- Hangs the left side of a robot's lower tray from the upper tray's carrier.
- Datum: a 10 mm lead hole in the carrier's upright outer face. That face has M5 nuts 15 mm ahead of and behind the hole.
- The tray's rubber pad rests 189.5 mm below the datum, 49 mm inboard of the face and 34 mm ahead.
- Two M5 tray studs come down, also 49 mm inboard, 106 mm ahead and 38 mm behind. Their hand nuts go on from below.
- A key box, 64 mm wide and 68 mm high, sits outside, centred 18 mm below the datum. Its two screws come from inside, 11 mm to each side and 44 mm below. Its lead passes the datum hole. Its back is open, with 2 mm walls around it, and the strap has to close it.
- Load: 50 N on the pad.
- Spills and wiping; guests' hands reach its edges.
- 100 a year.

One bend does the job: an upright leg on the carrier's face and a foot turned inward under the tray. I laser-cut it from 4 mm 5052 aluminium, which bends well at a 6 mm inside radius and doesn't rust under spills.

The load sits 51 mm inboard of the leg's middle, so 50 N bends it with 2.6 N m. Across the row of fixing holes 49 mm of the 70 mm width remain, which gives about 20 MPa.

The leg is 70 mm wide, so it backs the 64 mm key box over its full width. It backs its full height too, because it ends 16 mm above the datum, level with the box's top. A leg that ended with the carrier's flat face, at 13 mm, would leave a 1 mm slot open under the box's 2 mm top wall, where spills can run in. Above that face the carrier's bend curves away and leaves room. The foot is 186 mm long to reach both studs, and the front edge sweeps into it with a 60 mm radius. The studs get 6.6 mm holes, which forgive small errors in the tray.

The strap is short enough to tumble, which takes the edges off where hands reach. Then it is powder-coated.

CAD program (CadQuery, mm):

```python
"""Left strap."""

import cadquery as cq

SIDES = (1, -1)  # the robot's left, then its right


def grid(x, y):
    return [(i * x, j * y) for j in (-1, 1) for i in SIDES]


LOWER_TRAY, LOWER_Y, LOWER_Z = (372, 288, 20.5, 35), -299, 752
CLEAR = {3: 3.4, 4: 4.5, 5: 5.5, 6: 6.6}  # clearance holes for screws
PAD = (30, 36, 3)
STRAP_T, STRAP_X, STRAP_Y, STRAP_Z, STRAP_SCREW_Y, STRAP_HOLE = 4, 187, -265, 918, 15, 10
FOOT_Z = LOWER_Z - LOWER_TRAY[2] - PAD[2]
# bent sheet: the corners of its middle line, thickness, inside radius
STRAP = ([(STRAP_T / 2, 16), (STRAP_T / 2, FOOT_Z - STRAP_T / 2 - STRAP_Z), (-67, FOOT_Z - STRAP_T / 2 - STRAP_Z)], STRAP_T, 6)  # the leg ends level with the key box's top
STRAP_TOP, STRAP_FOOT, STRAP_HEEL = (-33, 37), (-133, 53), -166  # edges along y at the top and at the foot, height where the foot begins
LOWER_STUD_X = 138
LOWER_STUDS = grid(LOWER_STUD_X, 72)
KEY_BOX_Z = 900
KEY_BOX_SCREWS = [(11, -26), (-11, -26)]


def drill(points, d, plane="XY"):
    """Tool for through holes, square to the plane."""
    return cq.Workplane(plane).pushPoints(points).circle(d / 2).extrude(400, both=True)


def folded(fold, width):
    """Sheet that is bent along Y."""
    corners, t, r = fold
    (x, top), (_, foot), (end, _) = corners
    h = t / 2
    return (
        cq.Workplane("XZ")
        .polyline([(x + h, top), (x + h, foot - h), (end, foot - h), (end, foot + h), (x - h, foot + h), (x - h, top)])
        .close()
        .extrude(width / 2, both=True)
        .edges(cq.selectors.NearestToPointSelector((x - h, 0, foot + h)))
        .fillet(r)
        .edges(cq.selectors.NearestToPointSelector((x + h, 0, foot - h)))
        .fillet(r + t)
    )


def shifted(points, x=0, y=0):
    return [(u + x, v + y) for u, v in points]


STRAP_SCREWS = [(s * STRAP_SCREW_Y, 0) for s in SIDES]
LOWER_STUD_SPOTS = shifted(LOWER_STUDS, y=LOWER_Y)

(a, b), (c, d), top, bottom = STRAP_TOP, STRAP_FOOT, STRAP[0][0][1], STRAP[0][1][1] - STRAP_T
outline = (
    cq.Workplane("YZ")
    .polyline([(a, top), (a, STRAP_HEEL), (c, STRAP_HEEL), (c, bottom), (d, bottom), (d, STRAP_HEEL), (b, STRAP_HEEL + 30), (b, top)])
    .close()
    .extrude(100, both=True)
    .edges(cq.selectors.NearestToPointSelector((0, a, STRAP_HEEL)))
    .fillet(60)
    .edges(cq.selectors.NearestToPointSelector((0, c, STRAP_HEEL)))
    .fillet(8)
    .edges("|X and >Z")
    .fillet(4)
)
strap = (
    folded(STRAP, d - c)
    .translate((0, (c + d) / 2, 0))
    .intersect(outline)
    .cut(drill(STRAP_SCREWS, CLEAR[5], "YZ"))
    .cut(drill([(0, 0)], STRAP_HOLE, "YZ"))
    .cut(drill(shifted(KEY_BOX_SCREWS, y=KEY_BOX_Z - STRAP_Z), CLEAR[3], "YZ"))
    .cut(drill(shifted(LOWER_STUD_SPOTS[::2], -STRAP_X, -STRAP_Y), CLEAR[6]))
)

result = strap
```
